A welded box beam spans two columns 4,040 mm apart and carries a robot arm at mid-span; this part closes the box at the top and again at the bottom. The two webs are 10 mm thick, 340 mm high and 4,360 mm long, with their outer faces 590 mm apart, and cross ribs stand between them. Under the bottom flange are welded a seat at each column and, at mid-span, the pad that the arm hangs from; the bolts of seats and pad stay clear of the flange. The hanging load is 5 kN and may make the beam sag by 0.15 mm at most, in a dry hall; 200 are needed a year.

The part only has to join the webs, carry bending and, at the bottom, hold the welded seats and pad, so it is a plain rectangle of S235, laser-cut and welded. At 590 × 4,360 mm it ends flush with the webs on all sides.

I choose 10 mm plate, like the webs. The two flanges alone give 2 × 5,900 × 175² = 361 × 10⁶ mm⁴. The sag is then 5,000 × 4,040³ / (48 × 210,000 × 361 × 10⁶) = 0.09 mm, before the webs help.

There are no holes. Nothing is bolted through the flange, so one piece serves as top and bottom.

CAD program (CadQuery, mm):

```python
"""Beam flange."""

import cadquery as cq

SHELL_T = 10
BEAM_W = 590
BEAM_HALF = 2180
thickness = SHELL_T

result = cq.Workplane("XY").rect(BEAM_W, 2 * BEAM_HALF).extrude(thickness)
```
